Needed: the top panel of a drone's rear frame, 40 mm above the main deck. It makes the frame a closed box and carries the satellite receiver. Datum: centre line at the rotors' middle, x toward the tail; everything repeats at ±y. Screws M3, dowels 3 mm.

- Hinge blocks: screws (118, 62), (131, 62), (128, 53); dowels (111, 60), (138, 62)
- Tail bar: screw (157, 43), dowel (157, 18)
- Stringers: screws x 38, 56, 74, y 62.5
- Bulkhead, 28 wide on top: screw (-44, 7)
- Receiver masts: screw (-4, 30)
- Canopy: its M3 screws come from above at (149, 52), with no reach from below

Side plates at y ±69 meet the panel from x = 13 back. Each arm brings 600 N in plane. The receiver's lead rises at (6.5, 15), and warm air from controllers near x = 87 must get up and out. 200 a year.

Two jobs set the outline: a wide shear panel at the tail, and a tongue that reaches forward to the bulkhead.

From x = 13 to 138 the panel is 138 mm wide, to meet the side plates; behind that its corners taper to 104 mm. Ahead of x = 13 it steps in to 108 mm, enough for the masts, then tapers to 40 mm at x = -50, since the bulkhead's top is only 28 mm wide.

I rout it from 2 mm phenolic laminate, which needs no tool. Dowels in 3.0 mm holes carry the arms' force: 600 N over two is 50 MPa in bearing on 3 x 2 mm. Screw holes are 3.4 mm.

The canopy's screws can't be held from below, so their two holes are 4.2 mm, for press nuts that cut into laminate.

A window 30 x 40 mm passes the receiver's lead. A second, 56 mm square, opens over the rear of the controllers for their warm air. Both have 10 mm corners.

The part in build123d (millimetres):

```python
"""Upper deck."""

from functools import cache
from build123d import *

CLEAR = {2.5: 2.9, 3: 3.4, 4: 4.5}  # ISO 273 medium
CLINCH_D = 4.2  # hole for an M3 press nut: self-clinching in metal, broaching in laminate
CENTRE_X = 29  # middle of the four rotors
DECK_Z, DECK_T = 397, 2
DECK_TOP = DECK_Z + DECK_T
BODY_Y = 69  # half the width between the side plates
BLOCK_H = 40
END_X = 164
DECK_CORNER = [(138, BODY_Y, 8), (152, 64, 10), (END_X, 52, 3)]
BLOCK_DECK_HOLES, BLOCK_DOWELS = [(118, 62), (131, 62), (128, 53)], [(111, 60), (138, 62)]
DOWEL_D = 3
BAR_HOLES, BAR_DOWELS = [(157, -43), (157, 43)], [(157, -18), (157, 18)]  # close to the hinge blocks, whose shear the bar carries across
BULKHEAD_X = -15
BULKHEAD_SCREW_Y = 7
STRINGER_HOLES = (-18, 0, 18)
STRINGER_SCREW_Y = 62.5
STRINGERS = [(-44, DECK_Z - BLOCK_H, 1), (-44, DECK_Z, -1), (47, DECK_TOP, 1), (85, DECK_TOP + BLOCK_H, -1)]  # x, the deck's face, the way it looks
UPPER_DECK_END, UPPER_DECK_WINDOWS = [(-50, 20, 5), (-14, 54, 10), (13, 54, 3), (13, BODY_Y)], [(30, 40, 10, 4), (56, 56, 10, 118)]  # the windows pass leads and cooling air
CROSS_BAR_DECK_Y = 56
DECK_BAR_X = 80
NOSE_SCREW = (-119, 53)
TAIL_SCREW = (178, 52)
MAST_X = 25
MAST_Y = 30
CUT = Mode.SUBTRACT


def shape(corners):
    """A face through corners (x, y) or (x, y, radius)."""
    if sum(a[0] * b[1] - b[0] * a[1] for a, b in zip(corners, [*corners[1:], corners[0]])) < 0:
        corners = corners[::-1]
    with BuildSketch() as sketch:
        Polygon(*[c[:2] for c in corners], align=None)
        for x, y, r in (c for c in corners if len(c) > 2):
            fillet(sketch.vertices().sort_by_distance((x, y, 0))[0], r)
    return sketch.sketch


def both_sides(half, axis=0):
    """Corners, followed by their mirror images in that coordinate."""
    return [*half, *[tuple(-v if i == axis else v for i, v in enumerate(c)) for c in reversed(half)]]


def prism(plane, outline, start, end, mode=Mode.ADD):
    """Extrudes an outline that lies in the plane from start to end along its normal."""
    face = shape(outline) if isinstance(outline, list) else outline
    extrude(plane.offset(start) * face, amount=end - start, dir=plane.z_dir, mode=mode)


def pad(w, h, r, x=0, y=0):
    return shape([(x + i * w / 2, y + j * h / 2, r) for i, j in ((-1, -1), (1, -1), (1, 1), (-1, 1))])


def rods(points, way, d, length, mode=Mode.ADD):
    """Cylinders that start at the points and run that way."""
    add([Solid.make_cylinder(d / 2, length, Plane(p, z_dir=way)) for p in points], mode=mode)


def holes(points, way, d, depth):
    rods(points, way, d, depth, CUT)


def at_height(points, z):
    return [(x, y, z) for x, y in points]


def flat_plate(outline, thickness, bores=(), windows=()):
    """A routed sheet: bores are (points, diameter), windows are faces."""
    with BuildPart() as plate:
        prism(Plane.XY, outline, 0, thickness)
        for points, d in bores:
            holes(at_height(points, 0), (0, 0, 1), d, thickness)
        for window in windows:
            prism(Plane.XY, window, 0, thickness, CUT)
    return plate.part


END_HOLES = [*BLOCK_DECK_HOLES, *[(x, -y) for x, y in BLOCK_DECK_HOLES], *BAR_HOLES]
END_DOWELS = [*BLOCK_DOWELS, *[(x, -y) for x, y in BLOCK_DOWELS], *BAR_DOWELS]
BAR_SCREWS, BULKHEAD_SCREWS, BULKHEAD_TOP_SCREWS = ([(x, -y), (x, y)] for x, y in ((DECK_BAR_X, CROSS_BAR_DECK_Y), (BULKHEAD_X, CROSS_BAR_DECK_Y), (BULKHEAD_X, BULKHEAD_SCREW_Y)))
STRINGER_SCREWS = [[(x + dx, j * STRINGER_SCREW_Y) for j in (-1, 1) for dx in STRINGER_HOLES] for x, *_ in STRINGERS]
MAST_POINTS = [(MAST_X, j * MAST_Y) for j in (-1, 1)]
NOSE_SCREWS, TAIL_SCREWS = ([(x, -y), (x, y)] for x, y in (NOSE_SCREW, TAIL_SCREW))


def outer_deck(way, end, screws, windows, nuts=()):
    """Measured outward from the middle, toward the nose (-1) or the tail (1)."""
    screws, nuts = ([(way * (x - CENTRE_X), y) for x, y in points] for points in (screws + BULKHEAD_TOP_SCREWS, nuts))
    bores = [(END_HOLES + screws, CLEAR[3]), (END_DOWELS, DOWEL_D), *[([nut], CLINCH_D) for nut in nuts]]
    return flat_plate(both_sides([*end, *DECK_CORNER], 1), DECK_T, bores, [pad(*window) for window in windows])


@cache
def make_upper_deck():
    return outer_deck(1, UPPER_DECK_END, STRINGER_SCREWS[3] + MAST_POINTS, UPPER_DECK_WINDOWS, TAIL_SCREWS)


result = make_upper_deck()
```
